This door closes the outlet at the bottom of a pill drum (outer radius 100, bore 95.8) and swings 70° down to drop a 4 g dose. From its hinge, a 2 mm pin, with x to the right, y up and z forward, the drum's centre is at (11.6, 97.2) and the opening runs from x −2.4 to 21.1 and z −32.3 to 8.9; a servo's shaft lies 25 away at 60°, and its crank carries a 4 mm pin at radius 15.5, free from z 5.8 to 9.3, which rests at 203° when shut. A fixed cradle then stands 0.3 behind the crank's hub, on the side away from the pin. Beyond the opening the drum has a seat at radius 97.85 with a 4 × 1 magnet, at 278° about its centre and z 5.5, in a recess 6.8 wide that runs from the opening to 3.9 past the magnet's centre; someone may pry at the free edge with 40 N, doses touch the inside, and the yearly need is 100.

The pry is the hard case, and it should lock the door, not load the servo. I give the door an arm with a slot for the crank pin, at 118°, so that the crank rests 5° past square to it. The 40 N at 20 mm from the hinge becomes 40 × 20.1 / 14.6 = 55 N on the pin, and turns the crank further home. This force points within 5° of the servo's shaft; once the shaft has given 0.3, the cradle behind the crank takes the rest. Pried at its rear corner, the flap still twists open by 2 to 3 mm.

The flap follows the drum's curve, 4 thick and 40.5 long, flush outside, with about 0.4 clearance at its free edge. The arm is 2.4 thick and clears the crank by 0.3. Its slot is 4.3 wide, which leaves the flap a little loose, so a tab beyond the free edge carries a second magnet that pulls it onto the seat. Sintered PA12 makes flap, arm and hinge bore in one piece; the side that doses touch is sealed.

The model, in CadQuery:

```python
"""Shutter."""

import math
import cadquery as cq

DRUM_R = 100
BORE_R = 95.8
PLAY, LEAD_IN = 0.3, 0.4  # between printed pieces
CELL_DEPTH = 32
FLOOR_T = 1.4
WHEEL_FRONT = 2.3
WHEEL_BACK = WHEEL_FRONT - FLOOR_T - CELL_DEPTH
LID_FACE = WHEEL_BACK - 0.6  # inner face of the drum's rear lid, just behind the wheel that carries the doses
MAGNET_D = 4
OUTLET_W = 19
HINGE_X = -11.6
HINGE_Y = -97.2
KNUCKLE_D = 4
OUTLET_BACK = LID_FACE - 0.6  # rear edge of the opening, behind that face, so that no ledge can hold a dose
HINGE_PIN_D = 2
SEAT_ANGLE, SEAT_R, SEAT_L, SEAT_W, SEAT_MAGNET_T = 278, 98, 7, 6, 1  # a tab of the flap shuts on the shell, where two magnets hold it against the slot's play
CRANK_R = 15.5
CRANK_PIN_D = 4
CRANK_Z = WHEEL_FRONT + 0.8
CRANK_T = 2.7
SLOT_ANGLE, PAST_CENTRE = 118, 5  # shut, the pin lies past dead centre at the slot's end, and a pull on the flap only presses it home
ARM_R, ARM_ARC, ARM_FOOT, ARM_Z, ARM_T = 20.3, (80, 135), 14, CRANK_Z + CRANK_T + PLAY, 2.4
FLAP_FRONT = ARM_Z + ARM_T
SERVO_CENTRES, SERVO_ANGLE = 25, 60  # from the hinge


def sin(angle):
    return math.sin(math.radians(angle))


def cos(angle):
    return math.cos(math.radians(angle))


def polar(r, angle):
    return r * cos(angle), r * sin(angle)


SLOT_OFFSET = SERVO_CENTRES * sin(SLOT_ANGLE - SERVO_ANGLE) - CRANK_R * cos(PAST_CENTRE)  # the slot passes the hinge at this distance
SLOT_START = math.sqrt((SERVO_CENTRES - CRANK_R) ** 2 - SLOT_OFFSET**2) - 2 * LEAD_IN
SLOT_END = SERVO_CENTRES * cos(SLOT_ANGLE - SERVO_ANGLE) + CRANK_R * sin(PAST_CENTRE) - PLAY / 2


def radial(r, angle, z):
    """A plane that touches a circle of the drum: z outward, x round the drum, y forward."""
    return cq.Plane(origin=(*polar(r, angle), z), xDir=(*polar(1, angle + 90), 0), normal=(*polar(1, angle), 0))


def seat_plane():
    """Where the shutter's tab lies on the shell."""
    return radial(SEAT_R, SEAT_ANGLE, FLAP_FRONT - SEAT_W / 2)


centre, (first, last) = (-HINGE_X, -HINGE_Y), ARM_ARC

# flap, flush with the shell outside
flap_plane = cq.Workplane("XY", origin=(0, 0, OUTLET_BACK + PLAY))
flap_length = FLAP_FRONT - OUTLET_BACK - PLAY
flap = (
    flap_plane.moveTo(*centre)
    .circle(DRUM_R)
    .circle(BORE_R + 0.2)
    .extrude(flap_length)
    .intersect(flap_plane.box(OUTLET_W / 2 - LEAD_IN - HINGE_X, 20, flap_length, centered=(False, True, False)))
    .union(flap_plane.circle(KNUCKLE_D / 2).extrude(flap_length))
)

# the tab that stops it shut, with its magnet
tab = (
    cq.Workplane(seat_plane())
    .center(-SEAT_L / 2 - 2, 0)
    .box(SEAT_L + 2, SEAT_W, DRUM_R - SEAT_R - 0.1, centered=(False, True, False))
    .cut(cq.Workplane(seat_plane()).circle(MAGNET_D / 2 + 0.1).extrude(SEAT_MAGNET_T + 0.1))
    .translate((*centre, 0))
)

# arm, with the slot for the crank's pin
slot = (
    cq.Workplane("XY", origin=(0, 0, ARM_Z))
    .center((SLOT_START + SLOT_END) / 2, -SLOT_OFFSET)
    .slot2D(SLOT_END - SLOT_START + CRANK_PIN_D + PLAY, CRANK_PIN_D + PLAY)
    .extrude(ARM_T)
    .rotate((0, 0, 0), (0, 0, 1), SLOT_ANGLE)
)
arm_corners = [cq.selectors.NearestToPointSelector((*polar(ARM_R, angle), ARM_Z + ARM_T / 2)) for angle in ARM_ARC]
arm = (
    cq.Workplane("XY", origin=(0, 0, ARM_Z))
    .moveTo(*polar(ARM_R, last))
    .lineTo(0, KNUCKLE_D / 2)
    .lineTo(0, 0)
    .lineTo(ARM_FOOT, 0)
    .lineTo(*polar(ARM_R, first))
    .threePointArc(polar(ARM_R, (first + last) / 2), polar(ARM_R, last))
    .close()
    .extrude(ARM_T)
    .edges(arm_corners[0] + arm_corners[1])
    .fillet(2)
    .cut(slot)
)

pin_hole = flap_plane.circle(HINGE_PIN_D / 2 + 0.15).extrude(flap_length)

result = flap.union(tab).union(arm).cut(pin_hole)
```
